We need the end bracket for a control-surface hinge, one design for both the wing and the tail of a drone. It sits on a 20 mm spar tube and holds the end of a 5 mm hinge rod whose axis lies 80 mm behind the tube's. The rod stays still and the surface turns on it. The flange of the surface's bush runs 2.25 mm from the bracket's middle plane, so the bracket must stay inside that. In the tail, the tighter of the two places, the skins leave 28 mm of depth at the spar. At top speed the surface's end puts 25 N on the rod, square to the line between the two axes. Rain gets in here. With four to an aircraft, 240 are needed a year.

Two holes 80 mm apart in a flat plate do this, so the part is laser-cut from 4 mm 6061 sheet. That thickness leaves 0.25 mm of play to the bush flange.

Round the spar the plate is a 27 mm disc, which fits the 28 mm between the tail skins and leaves 3.35 mm of metal round the 20.3 mm hole. The extra 0.3 mm there is room for tube tolerance and adhesive. Toward the rod the plate tapers to a 7 mm radius, since the moment falls to nothing there.

The load is 25 N x 80 mm = 2 N·m, taken by the bond on the tube at about 0.8 MPa. Two holes of 12 and 10 mm lighten the arm. The rod's seat is drilled to 5.05 mm after cutting, because its position sets how freely the surface turns. The rod is bonded into it, which keeps it still; the extra 0.05 mm is room for the adhesive.

The part in CadQuery (millimetres):

```python
"""Hinge rib."""

import cadquery as cq

TUBE_SEAT = 0.3
HINGE_T = 4
HINGE_D = 5
FLAP_SPAR_X = -80
FLAP_SPAR_D = 20

rib = (
    cq.Workplane("XY")
    .moveTo(FLAP_SPAR_X, 13.5)
    .lineTo(0, 7)
    .threePointArc((7, 0), (0, -7))
    .lineTo(FLAP_SPAR_X, -13.5)
    .close()
    .extrude(HINGE_T / 2, both=True)
)
spar_end = (
    cq.Workplane("XY")
    .moveTo(FLAP_SPAR_X, 0)
    .circle(27 / 2)
    .extrude(HINGE_T / 2, both=True)
)
holes = (
    cq.Workplane("XY")
    .circle((HINGE_D + 0.05) / 2)
    .moveTo(FLAP_SPAR_X, 0)
    .circle((FLAP_SPAR_D + TUBE_SEAT) / 2)
    .moveTo(-52, 0)
    .circle(12 / 2)
    .moveTo(-32, 0)
    .circle(10 / 2)
    .extrude(HINGE_T, both=True)
)

result = rib.union(spar_end).cut(holes)
```
